Heat must pass from six TO-220 transistors into an aluminium plate, but current must not. Their metal tabs carry up to 42 V, with spikes toward 75 V.

In mm from the plate's centreline (x) and the vehicle's middle (y), the M3 screws are at (68, 130), (68, 142), (68, 154), (68, 166), (58.5, 108.7) and (50, 100.2). Each tab is 10 wide. It reaches 2.8 past its screw and 12.8 back toward the leads. The first four point along +x, the last two 45 degrees toward -y.

The plate's edge runs from (43, 80) to (74, 116), then at x 74 or beyond, and it ends at y 172. Six more transistors sit mirrored on the other side of the centreline.

One transistor loses up to 7 W for seconds. Screws clamp it down, each in an insulating bush that keeps the screw off the live tab, and fitting should be quick. 100,000 pieces a year cover both sides.

One sheet under all six transistors is quicker to lay than six small ones, and the screws locate it through 3.2 mm holes. It is flat and alike on both faces, so the same piece turned over serves the mirrored row.

Filled silicone insulates, conducts heat and fills the roughness of tab and plate. At 0.3 mm and 1.6 W/m K, a tab of 156 mm² has 0.3 / (1.6 x 0.156) = 1.2 K/W. So 7 W costs about 8 K.

The outline is cut on a steel-rule die and follows the bent row inside the plate's edge. It reaches 2 mm past the tabs' screw ends. Beside the last tab, at the slanted end, 2 mm is left too, and the pad must lie flat there before the screws are tightened. With only 0.2 mm, the die's tolerance of about 0.3 mm and the holes' play of 0.1 mm could leave the live tab's edge over bare plate. With 2 mm, they still leave 1.6 mm of pad beside the tab. This end has its corners at (35.1, 105.1) and (48.4, 91.8), and lies on the plate.

CAD program (CadQuery, mm):

```python
"""Thermal pad."""

import math
import cadquery as cq

FET_ROW = [*((52, 130 + 12 * k, 0) for k in range(4)), (47.2, 120, -45), (38.7, 111.5, -45)]  # middle lead, and the way the tab points
FET_HOLE = 16
THERMAL_T = 0.3
THERMAL_PLAN = [(54, 172), (54, 123), (35.1, 105.1), (48.4, 91.8), (72.8, 116.2), (72.8, 172)]


def polar(radius, angle, centre=(0, 0)):
    return centre[0] + radius * math.cos(math.radians(angle)), centre[1] + radius * math.sin(math.radians(angle))


def fet_places():
    """Middle lead and direction of the twelve power transistors."""
    return [(side * x, y, angle if side > 0 else 180 - angle) for side in (1, -1) for x, y, angle in FET_ROW]


def fet_screws():
    return [polar(FET_HOLE, angle, (x, y)) for x, y, angle in fet_places()]


def flat(outline, thickness, *holes):
    """A plate with (diameter, places) of holes."""
    plan = cq.Workplane("XY").polyline(outline).close()
    for diameter, places in holes:
        plan = plan.pushPoints(places).circle(diameter / 2)
    return plan.extrude(thickness)


def make_thermal_pad():
    return flat(THERMAL_PLAN, THERMAL_T, (3.2, fet_screws()[: len(FET_ROW)]))


result = make_thermal_pad()
```
